- A support for one end of a tilted sensor card on a robot car's flat deck.
- Datum: the deck's upper face; y runs toward the tail from the wheels' midpoint.
- The card is 1.5 mm thick. Its upper front edge is at y = 20, 16.75 mm above the deck, and it slopes down 25° toward the tail until y = 52.
- The card has a 3.3 mm locating hole over the support, 14 mm from its front edge measured along the card. The card will be glued on.
- From below, two 2.2 × 6.5 mm tapping screws come through the 2 mm deck at y = 29 and y = 36.
- It carries half of about 20 g, plus the push of plugging in sensors by hand.
- Dry indoor use; two a year.

Two small pieces with a sloping face and a peg square to that face would be fiddly to mill, but they print in one go. PETG is tough enough for thread-forming screws. The flat foot lies on the print bed and nothing needs supports.

The wedge is 10 mm wide and runs from y = 25 to 49, so it stays under the card. Its top follows the card's underside at 25°, falling from 12.8 mm to 1.6 mm, and gives a broad face for glue.

A 3 mm peg enters the card's hole with 0.3 mm of play and places the card while the glue sets. It is 1.3 mm high and ends 0.2 mm below the card's surface, clear of whatever sits on top.

The screws reach 4.5 mm into the part. Their 1.7 mm pilot holes are 5.5 mm deep, and over the rear one at least 1.7 mm of plastic remains.

The model, in CadQuery:

```python
"""Card wedge. z = 0 is the top deck's upper face."""

import math

import cadquery as cq

TAPPER_PILOT = 1.7
TYRE_D = 66
AXLE_Z = TYRE_D / 2
BLOCK_AXIS = 11.75
SHEET_T, DECK_T = 3, 2
STANDOFF_L = 25
POST_L = 38
UPPER_SHEET_Z = AXLE_Z + BLOCK_AXIS
CHASSIS_TOP = UPPER_SHEET_Z + SHEET_T
MIDDLE_Z = CHASSIS_TOP + STANDOFF_L
MIDDLE_TOP = MIDDLE_Z + DECK_T
TOP_Z = MIDDLE_TOP + POST_L
TOP_TOP = TOP_Z + DECK_T
CARD_T = 1.5
CARD_TILT = 25
CARD_Y = 20
CARD_Z = 131.5
WEDGE_W = 10
WEDGE_FRONT = 25
WEDGE_REAR = 49
WEDGE_SCREW_YS = (29, 36)
WEDGE_PEG_D = 3
WEDGE_PEG_AT = 14
CARD = cq.Plane(
    origin=(0, CARD_Y, CARD_Z - TOP_TOP),
    xDir=(1, 0, 0),
    normal=(0, math.sin(math.radians(CARD_TILT)), math.cos(math.radians(CARD_TILT))),
)

under_card = cq.Workplane(CARD).workplane(offset=-CARD_T)
above = under_card.rect(100, 100).extrude(50)
peg = under_card.moveTo(0, WEDGE_PEG_AT).circle(WEDGE_PEG_D / 2).extrude(CARD_T - 0.2)
pilots = (
    cq.Workplane("XY")
    .pushPoints([(0, y) for y in WEDGE_SCREW_YS])
    .circle(TAPPER_PILOT / 2)
    .extrude(5.5)
)

wedge = (
    cq.Workplane("XY", origin=(0, WEDGE_FRONT, 0))
    .box(WEDGE_W, WEDGE_REAR - WEDGE_FRONT, CARD_Z - TOP_TOP, centered=(True, False, False))
    .edges("|Z")
    .fillet(1)
    .cut(above)
    .union(peg)
    .cut(pilots)
)

result = wedge
```
